Job: close a small gas valve when its voltage is off, by pressing a button at the centre with 0.1 to 0.3 N.

The spring is clamped on a flat ring by three M2 screws with 4 mm heads, at 18.3 mm radius, 120° apart. The ring's face is the datum. Inside 32.2 mm diameter the ring is open, and a disc at 100 V lies 1.0 mm below the datum. The button is 4 mm across and its shoulder stands 0.4 mm above the datum. A pip on it, 1.75 mm in diameter and 0.8 mm high, locates the spring.

Heights in the stack vary by up to about 0.1 mm either way, and the force must stay in range. The centre moves a further 0.06 mm in use. The spring sits in dry nitrogen, argon, helium, hydrogen or oxygen, at up to 3.45 bar and 60 °C. Yearly need: 300.

The force must be at least 0.1 N at 0.3 mm of lift and at most 0.3 N at 0.56 mm, so the rate has to lie between 0.33 and 0.54 N/mm. Three straight arms of 0.2 × 1.2 mm from hub to ring would give about 2.6 N/mm. Each arm therefore runs inward to 10 mm radius, follows an arc of 95°, then turns in to the hub. It bends and twists instead of stretching. The estimated rate is 0.46 N/mm, or 0.18 N at 0.4 mm; a sample is to be weighed.

The spring is laser cut flat from 0.2 mm spring steel, deburred and blued. At this volume that needs no press tool. After bluing it is cleaned of all oil, which could ignite in oxygen. Hydrogen can crack hard steel under high stress, but at 0.3 N each arm carries only about 1.0 N mm at the ring, on a section modulus of 0.008 mm³, or 125 MPa. The eyes are 4.2 mm across, to match the screw heads, with 2.2 mm holes. The hub is 6 mm, with a 2 mm hole for the pip.

CAD program (build123d, mm):

```python
"""Preload spring. A flat spring whose three doglegged arms bend without stretching"""

from build123d import *

SCREW_R, SCREW_START = 18.3, 60
M2_CLEAR = 2.2
PIP_HOLE = 2
SPRING_T, HUB_D, ARM_W, ARM_R, ARM_ARC, EYE_D = 0.2, 6, 1.2, 10, 95, 4.2

with BuildPart() as spring:
    with BuildSketch(mode=Mode.PRIVATE) as arm:
        with BuildLine(mode=Mode.PRIVATE):
            bow = CenterArc((0, 0), ARM_R, 0, ARM_ARC)
        SlotArc(bow, ARM_W)
        SlotCenterPoint(bow @ 1 / 2, bow @ 1, ARM_W)
        SlotCenterPoint(((ARM_R + SCREW_R) / 2, 0), (SCREW_R, 0), ARM_W)
        with Locations((SCREW_R, 0)):
            Circle(EYE_D / 2)
            Circle(M2_CLEAR / 2, mode=Mode.SUBTRACT)
    with BuildSketch():
        Circle(HUB_D / 2)
        with PolarLocations(0, 3, SCREW_START):
            add(arm.sketch)
        Circle(PIP_HOLE / 2, mode=Mode.SUBTRACT)
    extrude(amount=SPRING_T)

result = spring.part
```
